Stiffen one angle bracket that ties a frame post to the deck of an underwater vehicle.

- Datum: the corner where the post's front face meets the deck; x forward, y up.
- The aluminium bracket has a foot 75 mm long and a leg 120 mm high, both 10 mm thick, and is 60 mm wide. The new part joins its inboard end.
- One M10 bolt holds the foot at x = 48. Two hold the leg at y = 40 and 90. All stand midway across the width.
- Load: when the vehicle is lifted, the post pulls the leg up with about 3.5 kN, and the foot's bolt holds it down.
- Room: hoses pass 14 mm inboard of the bracket's end. The post's face goes on upwards.
- Sea water. Two a year.

Alone, the foot bends between its bolt and the leg: 3.5 kN × 38 mm on a section 60 × 10 mm gives 133 MPa, next to a corner that wants to open. A plate across the bracket's end closes that corner.

The cheek is 6 mm aluminium, so it welds to the bracket and leaves 8 mm to the hoses. Its lower edge covers the whole 75 mm foot. The front edge rises 25 mm, then slopes back to a tip 10 mm wide, as thick as the leg. The leg holds it over 120 mm of height; on that depth alone its own stress is about 9 MPa. It ends at y = 235, above the leg.

It is laser-cut, with no holes, because the bolts stay clear of it. Corners have a 2 mm radius, and tumbling breaks the edges that hoses or hands may touch.

The model, in FreeCAD:

```python
"""Bracket cheek."""

import FreeCAD as App
import Part
from FreeCAD import Vector

WALL = 6
BRACKET = (75, 120, 10, 60)

points = [(0, 0), (BRACKET[0], 0), (BRACKET[0], 25), (10, 235), (0, 235)]
outline = Part.makePolygon([Vector(x, y, 0) for x, y in points + points[:1]])
cheek = Part.Face(outline).extrude(Vector(0, 0, WALL))
corners = [e for e in cheek.Edges if e.BoundBox.ZLength > WALL / 2]
cheek = cheek.makeFillet(2, corners)

result = cheek
Part.show(result)
```
